Please design the cover that closes the encoder space at the back of a servo motor. It is taken off to reach the encoder.

Its neighbour is a housing with a 70 mm square rim, corner radius 8 mm, and an opening 63 mm square. Taking the shaft axis as origin, the rim has M3 threads at (±20, 30) and (±30, -21) mm, 9 mm deep, in bosses of 3.8 mm radius that are level with it and run out into the nearest side wall. Behind the rim, encoder leads loop out to 10.4 mm.

A 1 mm nitrile gasket lies on the rim and the bosses, cut away to 2.4 mm radius round each screw and from there out to the nearest side. It passes inside the screws, where it reaches 5.5 mm from their centres. It must be squeezed by a fifth, however hard the screws are tightened. The cover must be earthed through the housing and must find its own place on the rim.

The motor is IP51 and the housing reaches about 95 °C. Volume: 10,000 a year.

A metal cover is earthed by plain contact, and a die casting in A380 brings the locating features with it. The floor is 2.5 mm thick and the cover 16.2 mm deep, so with the gasket there are 14.5 mm behind the rim, about 4 mm more than the leads need.

Round each screw a stop of 2.2 mm radius stands 0.8 mm above the gasket's face and runs out to the side, inside the gasket's cut-out. The stops meet the rim metal to metal. They fix the gasket at 0.8 mm whatever the screw torque, and they carry the earth. Stops and gasket face are both milled, since their difference in height sets the squeeze.

Four lugs, 8 mm wide and 2.5 mm high, enter the opening with 0.35 mm of play. The screws pass 3.4 mm holes in bosses that blend into the side walls. The walls have draft inside and out, and the outer edge is rounded by 1 mm.

The part in FreeCAD (millimetres):

```python
"""Rear cover."""

import math
import FreeCAD as App
import Part
from FreeCAD import Vector

SIDE = 70
CORNER = 8
GASKET_GAP = 0.8  # the gasket, squeezed by a fifth
COVER_L = 16.2
EDGE_BREAK = 0.3
STOCK = 0.6  # on machined faces
OUTER_DRAFT = 0.6
INNER_DRAFT = 2
CAST_FILLET = 1
REAR_WALL = 3.5
REAR_INNER_CORNER = 4.5
COVER_WALL = 2.5
BOSS_BLEND = 1.4
COVER_DRAFT = 2.5  # inside
COVER_EDGE = 1
COVER_SCREWS = [(-20, 30), (20, 30), (30, -21), (-30, -21)]
COVER_HOLE = 3.4
COVER_BOSS_R = 3.8
STOP_R = 2.2  # pads under the screws, which set the gasket's squeeze and earth the cover
LUG_W = 8  # locating lugs
LUG_T = 2
LUG_H = 2.5
LUG_PLAY = 0.35


# An outline is a list of arcs (x, y, radius, first angle, last angle), joined by tangent lines.

def placed(arcs, way, at=(0, 0)):
    """An outline turned about the origin, then moved."""
    c, s = math.cos(math.radians(way)), math.sin(math.radians(way))
    return [(at[0] + x * c - y * s, at[1] + x * s + y * c, r, a + way, b + way) for x, y, r, a, b in arcs]


def rounded_rectangle(x0, y0, x1, y1, r):
    return [
        (x1 - r, y0 + r, r, -90, 0),
        (x1 - r, y1 - r, r, 0, 90),
        (x0 + r, y1 - r, r, 90, 180),
        (x0 + r, y0 + r, r, 180, 270),
    ]


def outline_wire(arcs, z, inset=0):
    """The outline at a height, offset inwards."""
    runs = []
    for x, y, r, a, b in arcs:
        radius = r - inset if b > a else r + inset  # hollow arcs grow
        angles = [math.radians(angle) for angle in (a, (a + b) / 2, b)]
        runs.append([Vector(x + radius * math.cos(t), y + radius * math.sin(t), z) for t in angles])
    edges = []
    for i, run in enumerate(runs):
        edges.append(Part.LineSegment(runs[i - 1][2], run[0]).toShape())
        edges.append(Part.Arc(*run).toShape())
    return Part.Wire(edges)


def drafted(arcs, height, draft):
    """A solid from the stock's face, narrowing away from it."""
    inset = abs(height) * math.tan(math.radians(draft))
    return Part.makeLoft([outline_wire(arcs, STOCK), outline_wire(arcs, STOCK + height, inset)], True, True)


def side_way(spot):
    """The direction of the nearest side wall."""
    return (0 if spot[0] > 0 else 180) if abs(spot[0]) > abs(spot[1]) else (90 if spot[1] > 0 else 270)


def boss_outline(spot, radius):
    """A boss that runs out into the nearest side wall."""
    return placed([(0, 0, radius, 90, 270), (CORNER, 0, radius, -90, 90)], side_way(spot), spot)


def mouth_outline(inside):
    """The room's mouth, round the screw bosses and the ribs under the lugs."""
    arcs = []
    for way in (0, 90, 180, 270):
        # each wall is drawn as the one at +X, going up along Y
        rib_x = inside - LUG_T - CAST_FILLET
        rib_half = (LUG_W + CAST_FILLET) / 2
        bumps = [(0, rib_half, [
            (rib_x + CAST_FILLET, CAST_FILLET - rib_half, CAST_FILLET, -90, -180),
            (rib_x + CAST_FILLET, rib_half - CAST_FILLET, CAST_FILLET, -180, -270),
        ])]
        for x, y in COVER_SCREWS:
            if side_way((x, y)) == way:
                along = y * math.cos(math.radians(way)) - x * math.sin(math.radians(way))
                boss = [(max(abs(x), abs(y)), along, COVER_BOSS_R, -90, -270)]
                bumps.append((along, COVER_BOSS_R, boss))
        wall = []
        for along, half, bump in sorted(bumps):
            wall.append((inside - BOSS_BLEND, along - half - BOSS_BLEND, BOSS_BLEND, 0, 90))
            wall += bump
            wall.append((inside - BOSS_BLEND, along + half + BOSS_BLEND, BOSS_BLEND, -90, 0))
        middle = inside - REAR_INNER_CORNER
        wall.append((middle, middle, REAR_INNER_CORNER, 0, 90))
        arcs += placed(wall, way)
    return arcs


def cover_casting():
    floor, inside = COVER_WALL - COVER_L, SIDE / 2 - REAR_WALL
    room = drafted(mouth_outline(inside), floor - STOCK, COVER_DRAFT)
    room = room.makeFillet(CAST_FILLET / 2, [e for e in room.Edges if e.CenterOfMass.z < floor + 0.01])

    half = SIDE / 2
    casting = drafted(rounded_rectangle(-half, -half, half, half, CORNER), -COVER_L - STOCK, OUTER_DRAFT)
    casting = casting.makeFillet(COVER_EDGE, [e for e in casting.Edges if e.CenterOfMass.z < -COVER_L + 0.01])
    casting = casting.cut(room)

    back = inside + EDGE_BREAK
    lug = rounded_rectangle(back - LUG_T - STOCK, -LUG_W / 2, back, LUG_W / 2, CAST_FILLET / 2)
    lugs = [drafted(placed(lug, way), LUG_H - STOCK, 2 * INNER_DRAFT) for way in (0, 90, 180, 270)]

    # the stops, with their stock
    squares = []
    for height in (0, GASKET_GAP):
        h = (SIDE - EDGE_BREAK) / 2 - height * math.tan(math.radians(2 * INNER_DRAFT))
        z = STOCK + height
        squares.append(Part.makePolygon([
            Vector(-h, -h, z), Vector(h, -h, z), Vector(h, h, z), Vector(-h, h, z), Vector(-h, -h, z),
        ]))
    limit = Part.makeLoft(squares, True, True)
    stops = [
        drafted(boss_outline(spot, STOP_R + STOCK), GASKET_GAP, 2 * INNER_DRAFT).common(limit)
        for spot in COVER_SCREWS
    ]
    return casting.multiFuse(lugs + stops).removeSplitter()


reach = SIDE / 2 - REAR_WALL - LUG_PLAY
cover = cover_casting()
for height, stops in ((GASKET_GAP, []), (0, COVER_SCREWS)):  # the tops of the stops, then the gasket's face round them
    waste = Part.makeBox(2 * SIDE, 2 * SIDE, LUG_H, Vector(-SIDE, -SIDE, height))
    waste = waste.cut(Part.makeBox(2 * reach, 2 * LUG_W, LUG_H, Vector(-reach, -LUG_W, height)))
    waste = waste.cut(Part.makeBox(2 * LUG_W, 2 * reach, LUG_H, Vector(-LUG_W, -reach, height)))
    for spot in stops:
        stop = Part.Face(outline_wire(boss_outline(spot, STOP_R), height))
        waste = waste.cut(stop.extrude(Vector(0, 0, LUG_H)))
    cover = cover.cut(waste)
for x, y in COVER_SCREWS:
    cover = cover.cut(Part.makeCylinder(COVER_HOLE / 2, 3 * COVER_L, Vector(x, y, -2 * COVER_L)))

result = cover.removeSplitter()
Part.show(result)
```
